- Purpose: the beam that joins a fork joint to a motor on a six-rotor drone, and houses that motor's speed controller.
- Datum: the fork's centre. The motor's upright axis is 280 mm out.
- Inner end: stops at 26 mm. Outer end: stops at 253 mm. End fittings go inside and over both ends and are made to suit the beam.
- The outer fitting is held by two M2 screws from each side, 249 mm out and 7.5 mm above and below the centre line.
- Inside: a controller 60 x 9 x 23 mm with a foam wedge, and three 2.2 mm leads folded to a height of 33 mm.
- Above: the propeller turns 39 mm over the centre line.
- Load: 26 N upwards at the motor axis. The motor must stay upright.
- 900 a year, used in dry weather, at low cost.

The contents set the size. Folded leads 33 mm high need a bore of about 35 mm, and the controller with its foam fills a width of 22 mm. With a 1.5 mm wall the tube becomes 25 x 38 mm. It is an octagon with 7.5 mm chamfers, because flats keep the motor upright where a round tube could turn in its fittings. Its top is 20 mm under the propeller.

At the inner end, 26 N × 254 mm gives 6.6 N m. Over a section modulus of about 1,340 mm³ that is 5 MPa, so phenolic laminate is strong enough, and it is far cheaper than carbon-epoxy. It is also much softer, and the arm's vibration has to be tested.

The tube is sawn to 227 mm. Four 2.4 mm holes, two in each side wall, are drilled in a jig 4 mm from the outer end. Nothing else is machined.

The model, in CadQuery:

```python
"""Arm, along X. x = 0 is its inner end, 26 mm out from the fork's centre."""

import math
import cadquery as cq

CLEAR = {2: 2.4, 2.5: 2.9, 3: 3.4}
ARM_R = 280  # fork centre to motor axis
TUBE_W, TUBE_H, TUBE_CHAMFER, TUBE_R = 25, 38, 7.5, 3
TUBE_WALL = 1.5
YOKE = 25  # centre to collar
LIP = 1
TUBE_START = YOKE + LIP
TIP_FACE, TIP_L = -26, 10
TIP_SCREW_X, TIP_SCREW_Z = TIP_FACE - TIP_L / 2, 7.5
ARM_L = ARM_R + TIP_FACE - LIP - TUBE_START


def octagon(grow):
    """The tube's section, grown all round."""
    return (
        cq.Sketch()
        .rect(TUBE_W + 2 * grow, TUBE_H + 2 * grow)
        .vertices()
        .chamfer(TUBE_CHAMFER + grow * (2 - math.sqrt(2)))
        .reset()
        .vertices()
        .fillet(TUBE_R + grow)
        .reset()
    )


ARM_HOLE_X = ARM_R + TIP_SCREW_X - TUBE_START

bore = cq.Workplane("YZ").placeSketch(octagon(-TUBE_WALL)).extrude(ARM_L)
screws = (
    cq.Workplane("XZ")
    .pushPoints([(ARM_HOLE_X, TIP_SCREW_Z), (ARM_HOLE_X, -TIP_SCREW_Z)])
    .circle(CLEAR[2] / 2)
    .extrude(TUBE_W, both=True)
)
tube = cq.Workplane("YZ").placeSketch(octagon(0)).extrude(ARM_L).cut(bore).cut(screws)

result = tube
```
